A plain pin is wanted for the front caster wheel of a robotic mower. Measure from the outer face of one fork leg. The legs are 2.5 mm thick and stand 31 mm apart, so the far leg's outer face is at 36 mm; both have 6.2 mm holes. The plastic wheel between them is 30 mm wide with a 6.2 mm bore and turns freely on the pin. Shocks put 55 N on the wheel. The pin must go in from one side, stay in without squeezing the legs, and come out again when the wheel is worn. It runs close to the ground in wet grass and fertiliser. One for each mower, 30,000 a year.

At 6 mm in diameter the pin fits the holes with 0.2 mm of play. Strength is no issue: 55 N in the middle of the 31 mm span gives 0.43 N·m, or 20 MPa. Rust would seize the wheel, so it is stainless steel 304.

A head 10 mm across and 2 mm thick stops it at one leg. At the other, a groove 5 mm in diameter and 0.75 mm wide takes a standard retaining clip. The groove starts at 36.3 mm, so the legs keep 0.3 mm of freedom and aren't pinched. The shank runs on to 40 mm, which leaves about 3 mm of metal beyond the groove to hold the clip.

The shape suits cold heading from 6 mm wire: one blow forms the head, and the groove is rolled in. Its end is chamfered to find the holes.

The part in build123d (millimetres):

```python
"""Caster axle."""

from build123d import *

FORK_T = 2.5
FORK_GAP = 31
AXLE_D = 6
AXLE_HEAD, AXLE_L = (10, 2), 40


def revolved(profile):
    """A turned shaft from its (r, z) corners."""
    with BuildPart() as shaft:
        with BuildSketch(Plane.XZ):
            Polygon((0, profile[0][1]), *profile, (0, profile[-1][1]), align=None)
        revolve(axis=Axis.Z)
    return shaft.part


def axle_groove():
    return FORK_GAP + 2 * FORK_T + 0.3


def axle_profile():
    """(r, z) with the head's bearing face at 0; the groove for the clip is rolled."""
    head, r = AXLE_HEAD[0] / 2, AXLE_D / 2
    return [(head - 0.6, -AXLE_HEAD[1]), (head, 0.6 - AXLE_HEAD[1]), (head, 0), (r, 0), (r, AXLE_L - 0.6), (r - 0.6, AXLE_L)]


with BuildPart() as axle:
    add(revolved(axle_profile()))
    with BuildSketch(Plane.XY.offset(axle_groove())):
        Circle(AXLE_D)
        Circle(2.5, mode=Mode.SUBTRACT)
    extrude(amount=0.75, mode=Mode.SUBTRACT)

result = axle.part
```
